A webbing strap, 15 mm wide and 0.7 mm thick, holds the battery on a small quadcopter. One end is sewn in a loop round this piece; the free end, with hook tape that makes it 1.5 mm thick, is threaded through, pulled tight and folded back on itself. In a hard stop each side of the strap carries 17 N. Surveyors thread it many times a day, so it must not fray the webbing; 300 are made a year.

A rectangular ring does this with no moving parts. Bent from 2 mm stainless wire it needs no special tool, and the round wire is kind to the webbing where a stamped edge would cut it.

The ring is 17.2 mm wide inside. Its corners are bent to 1.1 mm inside radius, which leaves 15 mm of straight bar, just the strap's width, so the webbing lies flat. The 13.6 mm between the bars gives fingers and tape room.

The wire's ends meet with a 0.2 mm gap in the middle of one bar. That bar goes in the sewn loop, which covers the ends, so no weld is needed. Each half of it then works as a cantilever: 8.5 N at 5.85 mm from the side wire is 50 N·mm, or 63 MPa. Hard-drawn 304 bears several times that, so the ring doesn't open.

The part in FreeCAD (millimetres):

```python
"""Buckle. A ring of wire; its ends butt inside the strap's sewn loop."""

import math
import FreeCAD as App
import Part
from FreeCAD import Vector

BUCKLE_D, BUCKLE_W, BUCKLE_R, BUCKLE_BUTT = 2, 19.2, 2.1, 0.2
BUCKLE_L = 15.6

half = BUCKLE_W / 2
x1, y1 = BUCKLE_L - BUCKLE_R, half - BUCKLE_R  # where the bends begin
k = BUCKLE_R * (1 - math.sqrt(0.5))  # middle of a bend, in from the sharp corner

start = Vector(0, BUCKLE_BUTT / 2, 0)
end = Vector(0, -BUCKLE_BUTT / 2, 0)
path = Part.Wire([
    Part.LineSegment(start, Vector(0, y1, 0)).toShape(),
    Part.Arc(Vector(0, y1, 0), Vector(k, half - k, 0), Vector(BUCKLE_R, half, 0)).toShape(),
    Part.LineSegment(Vector(BUCKLE_R, half, 0), Vector(x1, half, 0)).toShape(),
    Part.Arc(Vector(x1, half, 0), Vector(BUCKLE_L - k, half - k, 0), Vector(BUCKLE_L, y1, 0)).toShape(),
    Part.LineSegment(Vector(BUCKLE_L, y1, 0), Vector(BUCKLE_L, -y1, 0)).toShape(),
    Part.Arc(Vector(BUCKLE_L, -y1, 0), Vector(BUCKLE_L - k, k - half, 0), Vector(x1, -half, 0)).toShape(),
    Part.LineSegment(Vector(x1, -half, 0), Vector(BUCKLE_R, -half, 0)).toShape(),
    Part.Arc(Vector(BUCKLE_R, -half, 0), Vector(k, k - half, 0), Vector(0, -y1, 0)).toShape(),
    Part.LineSegment(Vector(0, -y1, 0), end).toShape(),
])
profile = Part.Wire(Part.Circle(start, Vector(0, 1, 0), BUCKLE_D / 2).toShape())
buckle = path.makePipeShell([profile], True, False)

result = buckle
Part.show(result)
```
